- Two parallel steel legs of a bar bender's head, 74 mm apart before an 80 µm paint coat on each, are drawn together by an M10 bolt. This part stops them closing.
- It is slid in sideways between the painted legs, then the bolt is dropped through.
- Bolt tension: up to about 25 kN.
- Side load: the tail of a bending tool, 50 mm high and roughly central between the legs, can lean on it with about 12 kN.
- The tool's tail is shaped for a round column no more than 22 mm across.
- Dry, gritty workshop; 2,000 a year.

The coats reduce the gap to 73.84 mm. A length of 73.5 mm leaves 0.34 mm to slide the spacer in, which the bolt then closes.

It is a plain bush, turned and parted off from free-cutting 11SMnPb30 bar and blackened. I use the full 22 mm diameter, since the side load bends it. With 12 kN spread over 50 mm the moment is 6 kN x 24.25 mm = 145.5 N m, and 980 mm³ of section modulus gives about 150 MPa. The bolt's 25 kN adds 25,000/285 = 88 MPa of compression.

The 11 mm bore is the normal clearance for M10. All edges are broken by 0.5 mm, so they don't scrape the paint on the way in.

CAD program (OpenSCAD, mm):

```openscad
// Long spacer.

$fn = 96;

EDGE = 0.5; // broken edges
FIXED_GAP = 74;
BOLT_HOLE = 11;
SPACER_D = 22;
LONG_SPACER_H = FIXED_GAP - 0.5; // slides in between the coated legs, which the rear bolt draws onto it
d = SPACER_D;
bore = BOLT_HOLE;
height = LONG_SPACER_H;
edge = EDGE;

rotate_extrude()
    polygon([
        [bore / 2 + edge, 0],
        [d / 2 - edge, 0],
        [d / 2, edge],
        [d / 2, height - edge],
        [d / 2 - edge, height],
        [bore / 2 + edge, height],
        [bore / 2, height - edge],
        [bore / 2, edge]
    ]);
```
